Shrouds the propeller of a pool cleaner and turns with the outlet nozzle. x runs along the pump axis from the cleaner's middle; radii from that axis, mm.

- Round seat, radius 35.3, up to x 124. The duct turns ±40° by hand and stays where set, by a 66 × 2.5 O-ring at x 116.
- Fixed peg Ø5 at the bottom, x 107, tip at radius 33, stops it; 2 N·m. It stands on the guard, the seat's lower half, which also covers the intake's lower half and is screwed on from below after the duct is in.
- Propeller: radius 30, x 90 to 106.
- ASA nozzle, for a permanent joint: bore radius 38.85, x 141 to 143.5, key 4 wide on top.
- Two outlet doors on Ø3 pins at x 177.5, 25.5 each side; shut, they slope 9° to a ridge in the middle and need a seat. The nozzle's bearings for the pins are open to the back, so the duct must keep the pins in; between the bearings run the doors' knuckles, Ø4.3 and 39 long.
- Vane insert: 1.8 thick barbs at x 131, top and bottom.
- Drive's end face x 73.5: bar a 12 mm finger from the intake's upper half at every setting.
- 100,000 a year.

The nozzle is ASA and the joint permanent, so the duct is ASA too and is solvent-cemented by a flange of 38.8 mm radius, notched for the key.

One long core draws the bore, which narrows from 31.5 to 30.5 mm radius at 0.6° and clears the propeller by about 1.4 mm. The journal's radius is 35 mm. Its groove leaves 2.2 mm for the 2.5 mm ring: a 12% squeeze, enough to drag without locking.

A slot 5.4 mm wide spans 40° each way plus the peg. At 2 N·m its end takes 2,000 / 34 = 59 N.

Eleven prongs reach back to x 77.5, 4 mm short of the drive, with gaps of about 10 mm. They cover 260°, so the upper half stays barred when the duct is turned 40°.

Toward the mouth the floor ramps up, and the front edge is roof-shaped at 9° to seat the doors. Windows take the vanes' barbs.

The model, in CadQuery:

```python
"""Duct. The propeller's shroud. It turns with the nozzle, seats the doors and carries the vanes, of which its ramp is the lowest. Drawn about Z, which is the brief's x, with y up."""

import math
import cadquery as cq

DRAFT = 1
CORE_DRAFT = 0.6  # ribs, bosses and bores
PLAY = 0.2
BOTH = (1, -1)
BORE_R = 35.3
NOZZLE_RANGE = 40
NOZZLE_BACK = 141
NOZZLE_FRONT = 181.5
DUCT_R, DUCT_BORE_R, DUCT_BACK, DUCT_FLANGE_R, DUCT_FLANGE_T = 35, 31.5, 90, 38.8, 2.5
DUCT_GATE_FLAT, DUCT_LEDGE_R, DUCT_KEY_W = 38.1, 37.3, 4  # the flat keeps the gate's stub off the nozzle's seat
PRONGS, PRONG_PITCH, PRONG_W, PRONG_END = 11, 26, 5, 77.5
SPINE_T = 1.8
VANE_BARB_X = 131
DUCT_RING_X, DUCT_PEG_X, PEG_D, RAMP_X, RAMP_LIP = 116, 107, 5, 152, 22
DOOR_X = 177.5
DOOR_Y = 25.5
DOOR_T = 2.2
DOOR_ROOF = 9
DOOR_KNUCKLE = 19.5
DOOR_PIN_D = 3
CORD = 2.5
DRAG_SQUEEZE = 0.88  # the share of the O-ring's cord left when fitted


def taper(length, angle=DRAFT):
    return length * math.tan(math.radians(angle))


def polar(r, angle):
    return r * math.cos(math.radians(angle)), r * math.sin(math.radians(angle))


def block(half_x, half_y, z0, z1, draft=DRAFT, at=(0, 0)):
    """A drafted block that has these sizes at z0 and shrinks toward z1."""
    less = taper(abs(z1 - z0), draft)
    return (
        cq.Workplane("XY", origin=(*at, z0))
        .rect(2 * half_x, 2 * half_y)
        .workplane(offset=z1 - z0)
        .rect(2 * (half_x - less), 2 * (half_y - less))
        .loft(ruled=True)
    )


def prism(points, plane, half):
    return cq.Workplane(plane).polyline(points).close().extrude(half, both=True)


DUCT_FRONT = NOZZLE_FRONT + 3


def duct_ramp(drop):
    return prism(
        [
            (-DUCT_R - drop + 2.7, RAMP_X),
            (-RAMP_LIP - drop, NOZZLE_FRONT - 2),
            (-RAMP_LIP - drop + 0.2, DUCT_FRONT + 2),
            (-50, DUCT_FRONT + 2),
            (-50, RAMP_X),
        ],
        "YZ",
        45,
    )


def duct_room():
    length = DUCT_FRONT - DUCT_BACK
    tip_r = DUCT_BORE_R - taper(length, CORE_DRAFT)
    root_r = tip_r + taper(length + 2, CORE_DRAFT)
    cone = cq.Solid.makeCone(tip_r, root_r, length + 2, cq.Vector(0, 0, DUCT_FRONT + 1), cq.Vector(0, 0, -1))
    return cq.Workplane(obj=cone).cut(duct_ramp(0))


groove, half = BORE_R - CORD * DRAG_SQUEEZE, CORD * 0.68
flange, front = NOZZLE_BACK + DUCT_FLANGE_T, DUCT_FRONT
part = (
    cq.Workplane("XZ")
    .polyline(
        [
            (0, DUCT_BACK),
            (DUCT_R - 0.4, DUCT_BACK),
            (DUCT_R, DUCT_BACK + 1.5),
            (DUCT_R, DUCT_RING_X - half),
            (groove, DUCT_RING_X - half),
            (groove, DUCT_RING_X + half),
            (DUCT_R, DUCT_RING_X + half),
            (DUCT_R + 0.3, NOZZLE_BACK),
            (DUCT_FLANGE_R, NOZZLE_BACK),
            (DUCT_FLANGE_R, flange - 0.4),
            (DUCT_FLANGE_R - 0.4, flange),
            (DUCT_R - 0.8, flange),
            (DUCT_R - 1.4, front),
            (0, front),
        ]
    )
    .close()
    .revolve(360, (0, 0, 0), (0, 1, 0))
    .cut(duct_ramp(2.7))
    .cut(duct_room())
    .cut(block(1, 10, NOZZLE_BACK, flange + 1, -DRAFT, (DUCT_GATE_FLAT + 1, 0)))
)

# notch for the nozzle's key, and windows for the vanes' barbs
notch = (
    cq.Workplane("XY", origin=(0, DUCT_LEDGE_R + 1.9, NOZZLE_BACK))
    .rect(DUCT_KEY_W + 0.1, 4)
    .extrude(DUCT_FLANGE_T + 1)
)
windows = (
    cq.Workplane("XY", origin=(0, 0, VANE_BARB_X - 0.1))
    .rect(SPINE_T + 2 * PLAY, 2 * (DUCT_R + 1))
    .extrude(4.1)
)
part = part.cut(notch).cut(windows)

# roof-shaped seat for the doors, cut back at the sides where it traps their pins
low, edge = DOOR_X - DOOR_PIN_D / 2 - PLAY, DOOR_Y - 4.4


def seat(x):
    return DOOR_X + taper(DOOR_Y - x, DOOR_ROOF)


side = [(edge, seat(edge)), (edge + 0.1, low), (45, low), (45, front + 2)]
part = part.cut(prism([(0, seat(0)), *side, *((-x, z) for x, z in reversed(side))], "XZ", 45))
for s in BOTH:
    part = part.cut(
        prism(
            [
                (s * edge, low + 1),
                (s * (edge + 0.1), DOOR_X - DOOR_T - 0.6),
                (s * 45, DOOR_X - DOOR_T - 0.6),
                (s * 45, low + 1),
            ],
            "XZ",
            DOOR_KNUCKLE + 0.4,
        )
    )

# prongs keep fingers out of the intake's upper half, which the guard leaves open
prong = block(1.35, PRONG_W / 2, DUCT_BACK + 0.1, PRONG_END, CORE_DRAFT).val()
prongs = (
    cq.Workplane("XY")
    .polarArray((DUCT_BORE_R + DUCT_R - 0.4) / 2, -NOZZLE_RANGE, PRONG_PITCH, PRONGS, fill=False)
    .eachpoint(lambda loc: prong.moved(loc))
)
part = part.union(prongs)

# the guard's peg runs in this slot
spread = NOZZLE_RANGE + math.degrees(math.asin(PEG_D / 2 / (DUCT_R - 2)))
slot = (
    cq.Workplane("XY", origin=(0, 0, DUCT_PEG_X))
    .polyline([(0, 0), polar(60, 270 - spread), polar(60, 270 + spread)])
    .close()
    .extrude(PEG_D / 2 + PLAY, both=True)
)
result = part.cut(slot)
```
